A spin coater throws resist and solvent off a 100 mm wafer, and this part catches it. Take the spin axis and the top of the support plate as datum; the wafer lies at 38.5.

- Plate: M3 threads on a 104 circle at 26, 146 and 266 degrees.
- Motor collar, standing in the middle: spigot 41.5 in diameter and 1.3 long, flange 62, with a 55 x 1.5 O-ring that seals on this part's inside floor. Its three M3 threads are on a 49 circle, first at 90 degrees, and are reached from below.
- Case cover: top face at 74, opening 184.5. The joint is filled with sealant, which needs about 2 mm.
- Glass lid: 187 across, lies on this part's upper edge; its centring skirt is 176 in diameter and reaches 5 down.

Users wipe it out with acetone after each run. No tool may cost over €1,500. Quantity: 150 a year.

A deep round shell at 150 a year suits spinning: one mandrel, no draw die. I use 3003 aluminium, 1.5 mm thick, which forms easily, and coat the inside with PTFE so that dried resist wipes off.

The inside is 180 mm, which leaves 40 mm round the wafer and 2 mm round the lid's skirt. The outside, 183, passes the cover's opening with 0.75 mm to spare all round. A 25 mm radius joins wall and floor, so a cloth reaches into the corner.

The rim turns outward to 187, under the whole lid, and overlaps the opening by 1.25 mm. Its top is at 77.5, so its underside stands 2 mm above the cover for the sealant. The floor is flat where the collar's O-ring seals. It has a 41.7 mm centre hole and six 3.4 mm screw holes, drilled in a jig.

CAD program (build123d, mm):

```python
"""Bowl."""

import math
from build123d import *

def polar(radius, angle):
    return radius * math.cos(math.radians(angle)), radius * math.sin(math.radians(angle))


def ring_of(count, circle, first):
    return [polar(circle / 2, first + 360 * k / count) for k in range(count)]


M3_CLEAR = 3.4
CASE_H = 95
SHEET = 1
FOOT_H = 5
FLOOR_Z = FOOT_H + SHEET
TOP_Z = FOOT_H + CASE_H
SPACER_L = 15
PLATE_T = 5
PLATE_Z = FLOOR_Z + SPACER_L
BOWL_D, BOWL_T, BOWL_RIM_D = 180, 1.5, 187
BOWL_CORNER, BOWL_FLARE = 25, 1.5
RIM_Z = TOP_Z + 3.5
BOWL_Z = PLATE_Z + PLATE_T  # it lies flat on the plate
BOWL_H = RIM_Z - BOWL_Z
BOWL_SCREWS = ring_of(3, 104, 26)
COLLAR_SCREWS = ring_of(3, 49, 90)
BOWL_HOLE = 41.7


def strip(plane, points, radii, thickness):
    """Section of bent sheet: one face runs through the points, the metal lies to its left, and each corner has an inside radius."""
    face = [Vector(p) for p in points]
    ways = [(b - a).normalized() for a, b in zip(face, face[1:])]
    lefts = [Vector(-way.Y, way.X) for way in ways]
    back = [p + (a + b) * (thickness / (1 + a.dot(b))) for p, a, b in zip(face, lefts[:1] + lefts, lefts + lefts[-1:])]
    with BuildSketch(plane) as section:
        Polygon(*face, *reversed(back), align=None)
        for k, radius in enumerate(radii, 1):
            inside, outside = (back[k], face[k]) if ways[k - 1].cross(ways[k]).Z > 0 else (face[k], back[k])
            fillet(section.vertices().sort_by_distance(inside)[0], radius)
            fillet(section.vertices().sort_by_distance(outside)[0], radius + thickness)
    return section.sketch


inside = [(BOWL_RIM_D / 2, BOWL_H), (BOWL_D / 2, BOWL_H), (BOWL_D / 2, BOWL_T), (BOWL_HOLE / 2, BOWL_T)]
with BuildPart() as bowl:
    revolve(strip(Plane.XZ, inside, [BOWL_FLARE, BOWL_CORNER], BOWL_T), Axis.Z)
    with Locations(BOWL_SCREWS + COLLAR_SCREWS):
        Hole(M3_CLEAR / 2)

result = bowl.part
```
